A satellite antenna has to be mounted on the thin plastic cover of a survey drone. Please design the piece between them, which spreads the antenna's load over the cover.

Take the centre of the cover's flat top as datum. The flat is six-sided, 102 mm across flats and 2 mm thick. It has six M3 clearance holes at radius 38 mm, the first at 45°, and a 12 mm cable hole in the centre. Nuts can be reached from inside the cover before it is fitted.

The antenna is a drum 61 mm across, weighing 70 g. Its flat base has three M3 threads, 6 mm deep, at radius 20 mm and 0°, 120° and 240°. Its cables leave at the centre.

A hard landing gives 4 g, so under 3 N from the antenna. The joint faces are bedded in sealant and must lie flat. Rain and sun; 200 a year.

Under 3 N is no load for metal; what matters is two flat faces and screws that do not get in each other's way. I turn a disc from 6061-T6, drill it and anodise it.

It is 94 mm across, which fits the 102 mm flat and carries the load out past the six cover screws. At 5 mm thick it can hide both sets of heads. The antenna's three screws come from below in 6.8 mm countersinks, so the underside stays flat on the cover. An M3 × 10 screw then reaches about 5 mm into the 6 mm threads.

The six cover screws come from above, in counterbores 6.5 mm wide and 2 mm deep. A button head 1.65 mm high lies below the surface. The counterbores start at radius 34.75 mm, 4 mm outside the drum, so a driver reaches them with the antenna on. The centre hole is 12 mm for the cables, and the top edge has a 1.5 mm chamfer.

The model, in CadQuery:

```python
"""Antenna flange."""

from math import cos, radians, sin
import cadquery as cq

M3_CLEAR = 3.4
M3_SINK = 6.8
FLANGE_D, FLANGE_T, FLANGE_CHAMFER, R_FLANGE_SCREW, FLANGE_BORE, FLANGE_SINK, COAX_HOLE = 94, 5, 1.5, 38, 6.5, 2, 12
R_ANTENNA_SCREW = 20


def polar(r, angle):
    return r * cos(radians(angle)), r * sin(radians(angle))


def circle_of(r, count, first=0):
    return [polar(r, first + 360 * k / count) for k in range(count)]


FLANGE_SCREWS, ANTENNA_SCREWS = circle_of(R_FLANGE_SCREW, 6, 45), circle_of(R_ANTENNA_SCREW, 3)

flange = (
    cq.Workplane("XY")
    .circle(FLANGE_D / 2)
    .extrude(FLANGE_T)
    .faces(">Z")
    .edges()
    .chamfer(FLANGE_CHAMFER)
    .faces(">Z")
    .workplane(origin=(0, 0, 0))
    .hole(COAX_HOLE)
    .pushPoints(FLANGE_SCREWS)
    .cboreHole(M3_CLEAR, FLANGE_BORE, FLANGE_SINK)
    .faces("<Z")
    .workplane(origin=(0, 0, 0))
    .pushPoints(ANTENNA_SCREWS)
    .cskHole(M3_CLEAR, M3_SINK, 90)
)

result = flange
```
